In the wall of a prosthetic socket, this part gives an M4 screw from outside something firm to pull on. Depths count from the socket's outer skin: a nylon shell lies from 1 to 4.3 mm, with soft silicone on both sides, and the wall ends against the wearer's limb at 5.5 mm. The screw's tip reaches 3.8 mm deep, and a strut's flat pad, 8 mm across, bears on the part at 0.3 mm. It goes into the shell from the limb's side before the silicone is cured, and at least 1 mm of silicone must cover it there. It takes up to 240 N of pull and the screw's tightening torque, in sweat. 300 are needed a year.

A pull of 240 N on printed nylon calls for a wide shoulder on the limb's side. The part is a flanged nut, turned from 316 stainless because it lives next to sweat and can't be replaced once moulded in.

The body is 8 mm across, to match the strut's pad, so tightening clamps metal and strut and doesn't squeeze the silicone. The flange is 14 mm across and 1.1 mm thick, with its shoulder 3.2 mm deep. It bears on about 73 mm² of nylon, which is 3.3 MPa.

Two flats, 10 mm apart, are milled on the flange. They key it in the shell, so the screw can be tightened without a tool behind. The M4 thread runs right through the 4 mm height and engages the screw over 3.5 mm. Being open at the foot, it would fill with silicone in the mould. So a plug with an M4 stud, 4 mm long, is screwed in from outside before the silicone is poured, flush with the foot, and comes out after the cure. The foot ends at 4.3 mm, which leaves 1.2 mm of silicone toward the limb.

The part in CadQuery (millimetres):

```python
"""Anchor."""

import cadquery as cq

LEAD_IN = 0.3
M4 = 4
ANCHOR_D = 8
ANCHOR_RIM_D = 14
ANCHOR_FLATS = 10
ANCHOR_RIM_T = 1.1
ANCHOR_TOP = -0.3
ANCHOR_SEAT = -3.2

ANCHOR_FOOT = ANCHOR_SEAT - ANCHOR_RIM_T

rim = (
    cq.Workplane("XY", origin=(0, 0, ANCHOR_FOOT))
    .circle(ANCHOR_RIM_D / 2)
    .extrude(ANCHOR_RIM_T)
    .faces("<Z")
    .edges()
    .chamfer(0.2)
)

result = (
    rim.faces(">Z")
    .workplane()
    .circle(ANCHOR_D / 2)
    .extrude(ANCHOR_TOP - ANCHOR_SEAT)
    .faces(">Z")
    .edges()
    .chamfer(LEAD_IN)
    .faces(">Z")
    .workplane()
    .hole(M4)
    .intersect(cq.Workplane("XY").box(2 * ANCHOR_RIM_D, ANCHOR_FLATS, 2 * ANCHOR_RIM_D))  # the flats key it in the shell
)
```
